- Needed: 1,500 a year, one per vacuum butterfly valve.
- Its job is to keep a rubber ring captive on the valve's disc, as the rear wall of the ring's groove, while clamped between disc and stem.
- Datum: the stem's axis; offsets run along the disc's axis.
- Stem: flat at offset 2, 6.9 wide.
- Disc: back face at 3.3, with a boss 9.95 × 1.1 pointing to the stem. The groove's floor starts 33 across at that face. Its front lip is 35.6 across at 8.03, with a 0.15 broken edge.
- Ring: cord 3.93, centred at 6.06 on a 35.2 circle. The groove's mouth must be narrower than the cord.
- Two M3 screws pass through, 8 either side of centre; the disc must be able to shift slightly when they are eased.
- Body: sphere, radius 20 about the datum; stay 0.3 clear.
- Vacuum, mildly corrosive gas, no trapped air, −30 to 150 °C.

The space between stem and disc sets the thickness at the middle: 1.3 mm. Outside it the plate has to reach forward over the ring, so it is dished, with a rim 2.6 mm high.

The dish's wall rises at 45° along the cord, from 35.3 to 37.9 mm across. That leaves a 3.66 mm mouth to the disc's lip, so the 3.93 mm cord can't be pulled out. A rim diameter of 38.3 mm leaves a narrow land on the lip instead of a knife edge, and clears the sphere by 0.3 mm. The rear edge is chamfered 0.8 mm.

Rim, dish and the 10 mm bore are turned from 304 bar in one chucking, so the lip runs true to the disc's boss. Parting, facing and drilling follow. The 3.2 mm screw holes leave the disc free to centre itself. A 1.5 mm hole where the groove's floor meets the plate lets trapped air out.

The model, in OpenSCAD:

```openscad
// Clamp plate. Its back lies at z = 0, which is 2 from the stem's axis; z runs towards the disc.

$fn = 96;

EDGE = 0.3;  // broken edges
SEAT_D = 40;  // the body's sphere about the stem's axis, on which the ring seals
CORD = 3.93;
SQUEEZE = 0.15;  // a ring that slides takes 10 to 18%
TILT = 19;  // slope of the seat at the ring, and of the groove's floor, so the squeeze holds across the groove
FLOOR_R = SEAT_D / 2 - (1 - SQUEEZE) * CORD;  // from the seat's centre
RING_X = (FLOOR_R + CORD / 2) * sin(TILT);
RING_R = (FLOOR_R + CORD / 2) * cos(TILT);
BED_X = 2;  // its back, from the stem's axis
PLATE_D = 38.3;
PLATE_H = 2.6;
PLATE_CHAMFER = 0.8;
PLATE_T = 1.3;
PLATE_BORE = 10;
DISC_X = BED_X + PLATE_T;
DISH_D = 2 * (RING_R + CORD / sqrt(2) + DISC_X - RING_X);  // from here its lip rises at 45 degrees along the ring
BRIM_D = DISH_D + 2 * (PLATE_H - PLATE_T);
HEEL_D = 2 * (FLOOR_R - DISC_X * sin(TILT)) / cos(TILT);  // end of the groove's floor
BLEED_D = 1.5;
SCREW_SPAN = 16;
SCREW_HOLE = 3.2;  // lets the ring centre the disc
SCREW_Z = [-SCREW_SPAN / 2, SCREW_SPAN / 2];
eps = 0.01;

module hole(d) {
    translate([0, 0, -eps])
        cylinder(d = d, h = PLATE_H + 2 * eps);
}

module plate() {
    difference() {
        rotate_extrude()
            polygon([
                [PLATE_BORE / 2, 0],
                [PLATE_D / 2 - PLATE_CHAMFER, 0],
                [PLATE_D / 2, PLATE_CHAMFER],
                [PLATE_D / 2, PLATE_H],
                [BRIM_D / 2, PLATE_H],
                [DISH_D / 2, PLATE_T],
                [PLATE_BORE / 2 + EDGE, PLATE_T],
                [PLATE_BORE / 2, PLATE_T - EDGE]
            ]);
        for (z = SCREW_Z)
            translate([0, z, 0])
                hole(SCREW_HOLE);
        translate([HEEL_D / 2, 0, 0])
            hole(BLEED_D);
    }
}

plate();
```
